For a robot's driven wheel, design the hub between a steel axle and a bought bicycle rim. Distances run along the axle from the hub's inner end.

- Axle: 20 mm, with a parallel key 6 × 6 × 25 mm with round ends, centred at 22 mm. The key sits 3.5 mm deep in the axle.
- At 0 the hub rests on a spacer, 26 mm across. At 44 mm a flat cover disc, 314 mm across, lies on its outer end, and the axle's nut clamps both.
- Rim: its middle is at 25 mm. It has 16 holes for 2 mm spokes, whose heads are 1 mm high.
- The wheel carries about 90 N, and the brake holds up to 15.6 N m in either direction.
- Stones, grit and shocks.
- Two a year. Students must be able to replace a spoke.

The hub is a spool turned from 6061 bar, 44 mm long and 32 mm across, with a 20 mm bore. Two flanges, 56 mm across and 3 mm thick, stand 15 mm either side of the rim's middle, so the spokes pull it evenly from both sides. The outer flange ends 2.5 mm before the cover disc, which leaves room for the 1 mm spoke heads.

Each flange has eight 2.4 mm holes on a 46 mm circle. Spokes can leave such holes nearly at a tangent, and so carry torque both ways.

The keyway is broached through the whole length, 6 mm wide and 12.8 mm from the axis. That leaves 0.3 mm over the key and at least 2.8 mm of wall. At 15.6 N m the key pushes with 1,560 N. On 19 mm of straight flank, 2.5 mm high, that is 33 MPa, which 6061 carries with reserve for shocks.

The model, in build123d:

```python
"""Wheel hub."""

import math
from functools import cache
from build123d import *

LEAD_IN = 0.5
WHEEL_X = 314
RIM_W = 38
SPOKES = 16
SPOKE_HOLE = 2.4
SPOKE_LEAD = 60
DISC_AT = WHEEL_X + RIM_W / 2
HUB_D, HUB_FLANGE_D, HUB_FLANGE_T, HUB_FLANGE_AT, HUB_PCD = 32, 56, 3, 15, 46
KEY_W = 6
KEY_TOP = 12.8
BEARING_BORE = 20
SPACER_L = 8
HOUSING_TO = 281
HUB_AT = HOUSING_TO + SPACER_L
HUB_L = DISC_AT - HUB_AT
UP, DOWN = (0, 0, 1), (0, 0, -1)
UNDER = (Align.CENTER, Align.CENTER, Align.MAX)


def at(origin, z=UP, x=None):
    """A place, by its origin and the ways of its z and x."""
    return Plane(origin=origin, z_dir=z, x_dir=x).location


def circle_of(pcd, count=4, start=45):
    turns = [math.radians(start + 360 * k / count) for k in range(count)]
    return [(pcd / 2 * math.cos(t), pcd / 2 * math.sin(t)) for t in turns]


def drill(points, normal, d, depth):
    """Holes into the face that looks along normal."""
    with Locations(*[at(p, normal) for p in points]):
        Cylinder(d / 2, depth, align=UNDER, mode=Mode.SUBTRACT)


def steps_of(*rows):
    """One side of a turned piece, from rows (diameter, from, to, chamfer at from, chamfer at to); a bore's chamfers are negative."""
    points = []
    for d, z0, z1, c0, c1 in ((*row, 0, 0)[:5] for row in rows):
        points += [(d / 2 - c0, z0), (d / 2, z0 + abs(c0)), (d / 2, z1 - abs(c1)), (d / 2 - c1, z1)]
    return list(dict.fromkeys(points))


def section(outside, inside=None):
    """The half section between two sides, to revolve about z."""
    inside = inside or [(0, outside[0][1]), (0, outside[-1][1])]
    with BuildSketch(Plane.XZ) as sketch:
        Polygon(*dict.fromkeys(outside + inside[::-1]), align=None)
    return sketch.sketch


HUB_FLANGES = [WHEEL_X - HUB_AT + s * HUB_FLANGE_AT + k * HUB_FLANGE_T / 2 for s in (-1, 1) for k in (-1, 1)]
HUB_OUTSIDE = steps_of((HUB_D, 0, HUB_FLANGES[0], LEAD_IN), (HUB_FLANGE_D, *HUB_FLANGES[:2]), (HUB_D, *HUB_FLANGES[1:3]), (HUB_FLANGE_D, *HUB_FLANGES[2:]),
                       (HUB_D, HUB_FLANGES[3], HUB_L))
HUB_INSIDE = steps_of((BEARING_BORE, 0, HUB_L, -LEAD_IN, -LEAD_IN))
SPOKE_TURNS = [Rot(0, 0, 360 * k / SPOKES) * Rot(180 * (k % 2), 0, 0) for k in range(SPOKES)]
SPOKE_HEAD = Vector(*circle_of(HUB_PCD, 1, SPOKE_LEAD)[0], HUB_FLANGE_AT + HUB_FLANGE_T / 2)
HUB_HOLES = [[(Pos(0, 0, WHEEL_X - HUB_AT) * turn * Pos(SPOKE_HEAD)).position for turn in SPOKE_TURNS[k::2]] for k in (0, 1)]


@cache
def make_wheel_hub():
    """Keyed spool to which the rim is laced."""
    with BuildPart() as part:
        revolve(section(HUB_OUTSIDE, HUB_INSIDE), Axis.Z)
        Box(KEY_TOP, KEY_W, HUB_L, align=(Align.MIN, Align.CENTER, Align.MIN), mode=Mode.SUBTRACT)
        for holes, normal in zip(HUB_HOLES, (UP, DOWN)):
            drill(holes, normal, SPOKE_HOLE, HUB_FLANGE_T)
    return part.part


result = make_wheel_hub()
```
